A 0.75 kg robot car steers by driving its left and right wheels at different speeds, so its tyres scrub sideways on school floors at every turn. It needs 4,000 tyres a year.

Requirements:
- Outer diameter 65, which sets the car's height and speed.
- Rim: 26 wide over all; bed 49 dia and 22.8 wide, between flanges of 52 dia.
- A soft ring, 12 wide and about 59 dia once fitted, sits in the middle of the bed and backs the tread.
- It goes on by hand without glue and must not creep at 0.078 N m.
- Load 1.8 N normally, 18 N when the car is set down on one wheel.
- Grip wanted in both rolling directions and sideways.

Natural rubber grips smooth floors and stretches enough both to leave a moulding core and to pass the rim's flange, which asks about 10 %. It is pressed between two side plates and two tread jaws.

Two beads, each 2.6 wide with a 47.4 bore, sit against the flanges. On the 49 mm bed they stay stretched by 3.4 %, which holds the tyre without glue. Between them the tyre is hollow up to 59.2 dia, so the soft ring just reaches the 2.1 mm wall under the tread, which can give.

The tread is 0.8 deep in 24 rows, a pitch of 8.5 at the outside with blocks 5.6 wide. The two middle bands slant at 30° in opposite senses, so some edges face sideways scrub as well as rolling. Straight blocks on the shoulders add more edges. The crown is domed and the shoulders are round.

The part in FreeCAD (millimetres):

```python
"""Tyre. Origin: the tyre's centre; z is the axle."""

import math
import FreeCAD as App
import Part
from FreeCAD import Vector

SIDES = (1, -1)
TYRE_D, TYRE_W = 65, 26
TREAD_ROWS, TREAD_DEPTH, TREAD_BLOCK, TREAD_SLANT = 24, 0.8, 5.6, 30
CHEVRON, SHOULDER = (1, 6), (7.8, 12.3)  # the two bands of blocks, from the tyre's middle
TYRE_WALL, BEAD_W, BEAD_GRIP = 2.1, 2.6, 1.6  # the beads are stretched 3 % onto the rim
RIM_D = 52
BED_D = 49
FLANGE_W = 1.6
ORIGIN, AXLE = Vector(0, 0, 0), Vector(0, 0, 1)


def tyre_section(crown):
    """The solid section out to that radius: beads between the rim's flanges, round shoulders and a domed crown."""
    seat, lip, half, bead = BED_D / 2 - BEAD_GRIP / 2, RIM_D / 2, TYRE_W / 2, TYRE_W / 2 - FLANGE_W
    wall, shoulder = lip + 2, (math.sqrt(crown ** 2 - (half - 3) ** 2), half - 3)
    # the middle of the shoulder's arc, of radius 4.5
    dx, dz = shoulder[0] - wall, half - shoulder[1]
    chord = math.hypot(dx, dz)
    sagitta = 4.5 - math.sqrt(4.5 ** 2 - (chord / 2) ** 2)
    middle = ((wall + shoulder[0]) / 2 + sagitta * dz / chord, (half + shoulder[1]) / 2 + sagitta * dx / chord)

    points = [(wall, half), (lip, half - 0.4), (lip, bead), (seat, bead),
              (seat, -bead), (lip, -bead), (lip, 0.4 - half), (wall, -half)]
    edges = Part.makePolygon([Vector(x, 0, z) for x, z in points]).Edges
    edges.append(Part.Arc(Vector(wall, 0, -half), Vector(middle[0], 0, -middle[1]),
                          Vector(shoulder[0], 0, -shoulder[1])).toShape())
    edges.append(Part.Arc(Vector(shoulder[0], 0, -shoulder[1]), Vector(crown, 0, 0),
                          Vector(shoulder[0], 0, shoulder[1])).toShape())
    edges.append(Part.Arc(Vector(shoulder[0], 0, shoulder[1]), Vector(middle[0], 0, middle[1]),
                          Vector(wall, 0, half)).toShape())
    return Part.Face(Part.Wire(edges))


def tyre_hollow():
    seat, top, bead = BED_D / 2 - BEAD_GRIP, TYRE_D / 2 - TREAD_DEPTH - TYRE_WALL, TYRE_W / 2 - FLANGE_W - BEAD_W
    corner = math.sqrt(top ** 2 - (bead + 0.6) ** 2)
    points = [(corner, bead + 0.6), (RIM_D / 2 + 0.8, bead + 0.9), (RIM_D / 2 - 0.3, bead), (seat, bead), (seat, -bead), (RIM_D / 2 - 0.3, -bead),
              (RIM_D / 2 + 0.8, -bead - 0.9), (corner, -bead - 0.6)]
    edges = Part.makePolygon([Vector(x, 0, z) for x, z in points]).Edges
    edges.append(Part.Arc(Vector(corner, 0, -bead - 0.6), Vector(top, 0, 0), Vector(corner, 0, bead + 0.6)).toShape())
    return Part.Face(Part.Wire(edges))


rise = (CHEVRON[1] - CHEVRON[0]) * math.tan(math.radians(TREAD_SLANT))
sector = tyre_section(TYRE_D / 2).rotated(ORIGIN, AXLE, -30).revolve(ORIGIN, AXLE, 60)
base = RIM_D / 2 + 1
row = []
for side in SIDES:
    low = min(side * SHOULDER[0], side * SHOULDER[1])
    block = Part.makeBox(8, TREAD_BLOCK, SHOULDER[1] - SHOULDER[0], Vector(base, -TREAD_BLOCK / 2, low))
    row += sector.common(block).Solids
    corners = [(-TREAD_BLOCK / 2, CHEVRON[1]), (rise - TREAD_BLOCK / 2, CHEVRON[0]), (rise + TREAD_BLOCK / 2, CHEVRON[0]), (TREAD_BLOCK / 2, CHEVRON[1])]
    outline = Part.makePolygon([Vector(base, u, side * v) for u, v in corners + corners[:1]])
    row += sector.common(Part.Face(outline).extrude(Vector(8, 0, 0))).Solids

tyre = tyre_section(TYRE_D / 2 - TREAD_DEPTH).revolve(ORIGIN, AXLE, 360)
tread = [block.rotated(ORIGIN, AXLE, -1 + i * 360 / TREAD_ROWS) for i in range(TREAD_ROWS) for block in row]
tyre = tyre.multiFuse(tread)
tyre = tyre.cut(tyre_hollow().revolve(ORIGIN, AXLE, 360))

result = tyre
Part.show(result)
```
